- End fitting of a drone's folding arm: joins the arm tube to a hinge fork.
- Datum: x outward on the tube's axis, y toward the latch, z along the hinge pin.
- Tube: carbon, 50 mm outside, 46 inside, starting at x = 24.
- Hinge pin: 8 mm, at x 0, y −14, in bushes 8 x 10 x 6. The fork's lugs are 61.1 mm apart, with a 1 mm friction washer inside each. A spacer 45.75 long and 13 across sits on the pin's middle.
- Latch lever, 14 mm thick, turns on a 5 mm pin at x 52, y 42. A 6 mm spring at x 34 pushes it from y = 28.
- Open stop: the fork's flat ends at x = 19.2, near y 41, z ±33.4; must be adjustable.
- Folds 120° toward −y.
- A harness up to 19 mm thick leaves the tube past the pin.
- Lift: 450 N at x = 783.
- Wet, outdoors; 200,000 a year.

The lift makes 352 N·m at the pin. Two ears with centres 52.4 mm apart turn that into 6.7 kN each. Each ear is 6.6 mm thick, enough to house the 6 mm bush, and milled inside and out so that washers and spacer bear flat. The space between the ears, with a 42 mm mouth behind it, lets the harness out.

It is die-cast in A380 along its bore, because sleeve, ears and latch lugs all draw that way. The tube's seat is then bored to 50.2 mm, which leaves 0.1 mm all round for adhesive over a length of 111 mm. Two M4 screws back up the bond. The sleeve tapers by 0.6° for draft.

Two bosses on the flange are tapped M6 for set screws that meet the fork's ends, so the open stop can be set after assembly. Two lugs carry the lever's pin, and a shallow recess in the sleeve seats the spring.

The part in CadQuery (millimetres):

```python
"""Arm root."""

from math import cos, radians, sin, tan
import cadquery as cq

BOTH = (1, -1)


def slope(angle):
    return tan(radians(angle))


def polar(radius, angle, centre=(0, 0)):
    return centre[0] + radius * cos(radians(angle)), centre[1] + radius * sin(radians(angle))


def oblong(y0, y1, z):
    """A sketch in y and z, from y0 to y1 and z to either side."""
    return cq.Sketch().push([((y0 + y1) / 2, 0)]).rect(y1 - y0, 2 * z).reset()


TUBE_D = 50
BOND = 0.1
MOUTH_D = 42  # the harness's way into the tube
HINGE_PIN = (0, -14)
LATCH_PIVOT = (52, 42)
LATCH_PIN_D = 5
PIN_SEAT = 36.3
STOP_FACE, FLANGE_T = 20, 5
STOP_BOSS = 10
STOP_SCREWS = [(41, s * 33.4) for s in BOTH]
EAR_IN, EAR_OUT, EAR_R, EAR_STOCK, EAR_MILLED = 22.9, 29.5, 13, 0.8, 8
BUSH_D = 10
SLEEVE_R, SLEEVE_END, SLEEVE_DRAFT, TUBE_START = 29, 135, 0.6, 24
LOW_FLANGE, NOTCH_FLOOR, ROOT_SCREW_X = 30.3, 29.5, 118
SPRING_X = 34
SPRING_SEAT = 28
SPRING_D = 6
FLANGE_STEP = HINGE_PIN[1] + 1


def round_corner(centre, radius, first, second):
    """The corner between two edges that touch a circle and face at these angles."""
    return polar(radius / cos(radians(second - first) / 2), (first + second) / 2, centre)


face = cq.Workplane("YZ", origin=(STOP_FACE, 0, 0))
sleeve_l = SLEEVE_END - STOP_FACE

# flange, with the notch for the latch
low = oblong(-29, 0, LOW_FLANGE).vertices("<X").fillet(1.5)
tall = oblong(FLANGE_STEP, 50, PIN_SEAT).vertices("<X").fillet(1).reset().vertices(">X").fillet(12)
widening = FLANGE_T * slope(SLEEVE_DRAFT)
notch_y0, notch_y1 = NOTCH_FLOOR - widening, 60
notch = (
    cq.Workplane(cq.Plane(origin=(STOP_FACE + FLANGE_T, 0, 0), xDir=(0, 1, 0), normal=(-1, 0, 0)))
    .moveTo((notch_y0 + notch_y1) / 2, 0)
    .rect(notch_y1 - notch_y0, 2 * (7.2 + widening))
    .extrude(FLANGE_T, taper=SLEEVE_DRAFT)
)
flange = (
    face.placeSketch(tall)
    .extrude(FLANGE_T, taper=SLEEVE_DRAFT)
    .union(face.placeSketch(low).extrude(FLANGE_T, taper=SLEEVE_DRAFT))
    .cut(notch)
)

# sleeve, with the ribs for the root screws
sleeve = cq.Workplane(
    obj=cq.Solid.makeCone(
        SLEEVE_R, SLEEVE_R - sleeve_l * slope(SLEEVE_DRAFT), sleeve_l, cq.Vector(STOP_FACE, 0, 0), cq.Vector(1, 0, 0)
    )
)
rib = cq.Sketch().rect(15, 2 * LOW_FLANGE).vertices().fillet(1.6)
ribs = face.placeSketch(rib).extrude(sleeve_l, taper=SLEEVE_DRAFT)

# one ear, milled outside and around the hinge
ear_cast = EAR_IN - EAR_STOCK
ear_section = (
    cq.Workplane("XZ")
    .polyline(
        [
            (STOP_FACE, ear_cast),
            (EAR_MILLED, ear_cast + (STOP_FACE - EAR_MILLED) * slope(1)),
            (EAR_MILLED, EAR_IN),
            (-20, EAR_IN),
            (-20, EAR_OUT),
            (STOP_FACE, EAR_OUT),
        ]
    )
    .close()
    .extrude(50, both=True)
)
ear = (
    cq.Workplane("XY")
    .polyline([(STOP_FACE, -27.8), round_corner(HINGE_PIN, EAR_R, 268, 140), (STOP_FACE, 28.5)])
    .close()
    .extrude(40)
    .edges("|Z")
    .edges("<X")
    .fillet(EAR_R)
    .intersect(ear_section)
)

# one lug of the latch
lug_section = (
    cq.Workplane("XZ")
    .polyline(
        [
            (STOP_FACE, 7.2),
            (STOP_FACE + 60, 7.2 + 60 * slope(SLEEVE_DRAFT)),
            (STOP_FACE + 60, 13.5 - 60 * slope(1)),
            (STOP_FACE, 13.5),
        ]
    )
    .close()
    .extrude(60, both=True)
)
lug = (
    cq.Workplane("XY")
    .polyline([(STOP_FACE, 20), (STOP_FACE, 49.8), round_corner(LATCH_PIVOT, 7, 88.6, 25), (69.9, 20)])
    .close()
    .extrude(20)
    .edges("|Z")
    .edges(">>X[-2]")
    .fillet(7)
    .intersect(lug_section)
)

part = flange.union(sleeve).union(ribs)
for piece in (ear, lug):
    part = part.union(piece).union(piece.mirror("XY"))
for y, z in STOP_SCREWS:
    boss = cq.Solid.makeCone(6, 6 - STOP_BOSS * slope(2), STOP_BOSS, cq.Vector(STOP_FACE, y, z), cq.Vector(1, 0, 0))
    part = part.union(cq.Workplane(obj=boss))

# the harness's mouth, then the seat of the tube
mouth = (
    cq.Workplane("XY")
    .polyline(
        [
            (STOP_FACE, 0),
            (STOP_FACE, MOUTH_D / 2 + 1),
            (STOP_FACE + 1.5, MOUTH_D / 2),
            (TUBE_START + 0.4, MOUTH_D / 2 + 0.3),
            (TUBE_START + 0.4, 0),
        ]
    )
    .close()
    .revolve(360, (0, 0, 0), (1, 0, 0))
)
bore = TUBE_D / 2 + BOND
seat = (
    cq.Workplane("XY")
    .polyline(
        [(TUBE_START, 0), (TUBE_START, bore), (SLEEVE_END - 0.6, bore), (SLEEVE_END, bore + 0.6), (SLEEVE_END, 0)]
    )
    .close()
    .revolve(360, (0, 0, 0), (1, 0, 0))
)
part = part.cut(mouth).cut(seat)

# root screws, square to the drafted ribs
for s in BOTH:
    at = cq.Vector(ROOT_SCREW_X, 0, s * (LOW_FLANGE - (ROOT_SCREW_X - STOP_FACE) * slope(SLEEVE_DRAFT)))
    screw = cq.Solid.makeCylinder(2, 7, at, cq.Vector(-slope(SLEEVE_DRAFT), 0, -s))
    part = part.cut(cq.Workplane(obj=screw))

# stop screws, hinge bushes and latch pin
part = part.cut(face.pushPoints(STOP_SCREWS).circle(3).extrude(STOP_BOSS))
part = part.cut(cq.Workplane("XY").moveTo(*HINGE_PIN).circle(BUSH_D / 2).extrude(EAR_OUT + 1, both=True))
part = part.cut(cq.Workplane("XY").moveTo(*LATCH_PIVOT).circle(LATCH_PIN_D / 2).extrude(14, both=True))

# the spring's pocket, with the drill's point
spring_r = (SPRING_D + 0.5) / 2
pocket_y = SPRING_SEAT + 0.15
pocket = (
    cq.Workplane("XY", origin=(SPRING_X, 0, 0))
    .polyline([(0, SLEEVE_R), (spring_r, SLEEVE_R), (spring_r, pocket_y), (0, pocket_y - spring_r * slope(31))])
    .close()
    .revolve(360, (0, 0, 0), (0, 1, 0))
)
part = part.cut(pocket)

result = part
```
